This ring closes the front of a Ø33 hand grip and guides a push button through its middle. Positions run from the front end of the grip's core, positive toward the fingertip, in mm.

- Core: Ø24 outside, M20 × 1 inside, 6.7 deep. A rubber band round it ends at 0 and must be held there.
- Button plunger, polycarbonate: Ø6 shank and Ø9.5 stem, the step at +0.2 when released. A circlip on the shank stops it outward, its front face at −9.5. It must slide without lubricant or jamming, and land firmly after 1.0 of travel.
- Return spring: Ø8 outside, 5.0 long when fitted, pressing on the plunger's step.
- The button's cap starts at +6.1 and moves back with the plunger.
- A silicone washer, 8.6 × 18 × 2, must be carried behind the ring; it presses on the end of a circuit board at −7.3, on both sides of a notch 11.6 wide that leaves room for the button's guide back to −13.6.
- Load: 50 N on the button.
- 100 a year, dry room.

The plunger slides dry, so the ring is acetal, turned from rod. Both guide lands are bored in one chucking to stay in line.

Jamming is a matter of guide length. A Ø9 boss carries the guide back to −9.5, where the circlip stops, and the front land ends at +2.5. That is 12 mm over all. With 0.05 mm of play on the radius, the plunger can tilt by about 0.1 / 12, or half a degree.

Between the lands, Ø6.1 and Ø9.6, lies a Ø8.6 room for the spring. Its front edge is the button's landing, 1 mm behind the plunger's step. At 50 N it carries 50 / 12.8 mm² = 3.9 MPa.

The M20 × 1 thread has a relief behind the flange, so the flange seats on the core and traps the band. The silicone washer stretches over the boss and rests on the thread's end face at −5.7, where the board squeezes it by 0.4 mm. The front edge is rounded to 3.3 mm for the fingers.

CAD program (OpenSCAD, mm):

```openscad
// Front ring, along z toward the fingertip. The front end of the core, 0 in the brief, is at z = FRONT = 34.7.

$fn = 96;

SEAM = 0.15;
LEAD_IN = 0.3;
GRIP_R = 16.5;
ROLL_GAP = 0.3;
RING_T = 1.4;
CORE_THREAD = 20;
RING_THREAD_L = 5.7;
BAND_L = 15.7;
MIDDLE_T = 1.6;
FRONT_L = 4.2;
FRONT_EDGE_R = 3.3;
RECESS_R = 11.5;
RECESS_L = 1.7;
RING_RELIEF = [18.6, 1.6];  // diameter and width of the thread's relief
RING_BOSS_R = 4.5;  // the boss that lengthens the guide
STEM_R = 4.75;
GUIDE_L = 12;
GUIDE_R = 3;
GUIDE_PLAY = 0.05;
STEM_LAND = 2.3;
BUTTON_STROKE = 1;
BUTTON_SPRING_FITTED = 5;  // 2.3 N at rest; with the switch, the button clicks at 4.2 N
BUTTON_SPRING_ROOM = 8.6;
AFT_BAND = ROLL_GAP + RING_T;
FORWARD_BAND = AFT_BAND + BAND_L + MIDDLE_T;
FRONT = FORWARD_BAND + BAND_L;
RING_BACK = FRONT - RING_THREAD_L;
GUIDE_FRONT = FRONT + FRONT_L - RECESS_L;
GUIDE_BACK = GUIDE_FRONT - GUIDE_L;
STEM_SHOULDER = GUIDE_FRONT - STEM_LAND;
SPRING_FLOOR = STEM_SHOULDER - BUTTON_SPRING_FITTED;

// Points are [radius, z].
outside = [
    [RING_BOSS_R - LEAD_IN, GUIDE_BACK],
    [RING_BOSS_R, GUIDE_BACK + LEAD_IN],
    [RING_BOSS_R, RING_BACK],
    [CORE_THREAD / 2 - 0.6, RING_BACK],
    [CORE_THREAD / 2, RING_BACK + 0.6],
    [CORE_THREAD / 2, FRONT],
    [GRIP_R - SEAM, FRONT],
    [GRIP_R, FRONT + SEAM],
    for (i = [0:24])
        [GRIP_R - FRONT_EDGE_R + FRONT_EDGE_R * cos(i * 90 / 24),
         FRONT + FRONT_L - FRONT_EDGE_R + FRONT_EDGE_R * sin(i * 90 / 24)]
];

front = [
    [RECESS_R + LEAD_IN, FRONT + FRONT_L],
    [RECESS_R, FRONT + FRONT_L - LEAD_IN],
    [RECESS_R, GUIDE_FRONT],
    [STEM_R + GUIDE_PLAY + SEAM, GUIDE_FRONT],
    [STEM_R + GUIDE_PLAY, GUIDE_FRONT - SEAM],
    [STEM_R + GUIDE_PLAY, STEM_SHOULDER - BUTTON_STROKE],
    [BUTTON_SPRING_ROOM / 2, STEM_SHOULDER - BUTTON_STROKE],
    [BUTTON_SPRING_ROOM / 2, SPRING_FLOOR],
    [GUIDE_R + GUIDE_PLAY, SPRING_FLOOR]
];

back = [[GUIDE_R + GUIDE_PLAY, GUIDE_BACK]];

// Outside from back to front, then the front hollow from its mouth inward, then the back hollow outward.
module half_section() {
    polygon(concat(outside, front, back));
}

// The half section of a turned groove about z, down to diameter d.
module groove(d, low, high) {
    translate([d / 2, low])
        square([1, high - low]);
}

rotate_extrude()
    difference() {
        half_section();
        groove(RING_RELIEF[0], FRONT - RING_RELIEF[1], FRONT);
    }
```
